Inside a battery module, the last cell's minus pole has to be joined to a screw terminal on a circuit board. With eight modules per cabinet we need 2,400 joints a year.

Put the origin at the pole's centre, on its top face. The pole is aluminium, 16 mm across, and is laser welded. The terminal is a brass M6 post at x = 124.5, y = 0, its face level with the pole; the bolt's washer is 14 mm across. The cell rests against a fixed plate, so the two points do not move relative to each other.

Another terminal's copper strap begins at y = 13, and needs at least 4 mm of clearance. On the other side the next live link is at y = -39.5. A steel bar ends at x = -24.5. The current is 100 A, continuous. A thin sense wire is also welded to the top, near the pole.

The pole decides the material: aluminium welds to aluminium, so the link is grade 1350. Brass at the other end would corrode it, so that end is plated with 8 µm of nickel; the welded end stays bare.

Both seats are level and nothing moves, so a flat strip needs no bend or hump. It is 3 mm thick and 22 mm wide. At the 6.4 mm bolt hole 47 mm² remain, or 2.1 A/mm² at 100 A. Over the span the loss is about 0.5 W.

The width is not centred. It runs from y = -14 to 8, because the neighbouring strap starts at 13: that leaves 5 mm, and the rest of the section goes to the free side. The strip extends 10 mm past the pole's centre, so it covers the pole, and 7 mm past the bolt.

It is laser-cut from sheet and tumbled.

The model, in CadQuery:

```python
"""Minus link.

x is measured from the middle of the module, so the pole's centre, the brief's origin, lies at x = 77.5. y and z are the brief's.
"""

import cadquery as cq

POLE_PITCH = 97
ROW_PITCH = 162
PACK_X = -52
CELL_X = (PACK_X - ROW_PITCH / 2, PACK_X + ROW_PITCH / 2)
END_POLE_X = CELL_X[1] + POLE_PITCH / 2
STRAP_W = 16
END_LINK_T = 3
MINUS_LINK_W = 22
BMS_POST_X = 202

result = (
    cq.Workplane("XY")
    .moveTo(END_POLE_X - 10, STRAP_W / 2 - MINUS_LINK_W)
    .lineTo(BMS_POST_X + 7, STRAP_W / 2 - MINUS_LINK_W)
    .lineTo(BMS_POST_X + 7, STRAP_W / 2)
    .lineTo(END_POLE_X - 10, STRAP_W / 2)
    .close()
    .moveTo(BMS_POST_X, 0)
    .circle(6.4 / 2)
    .extrude(END_LINK_T)
)
```
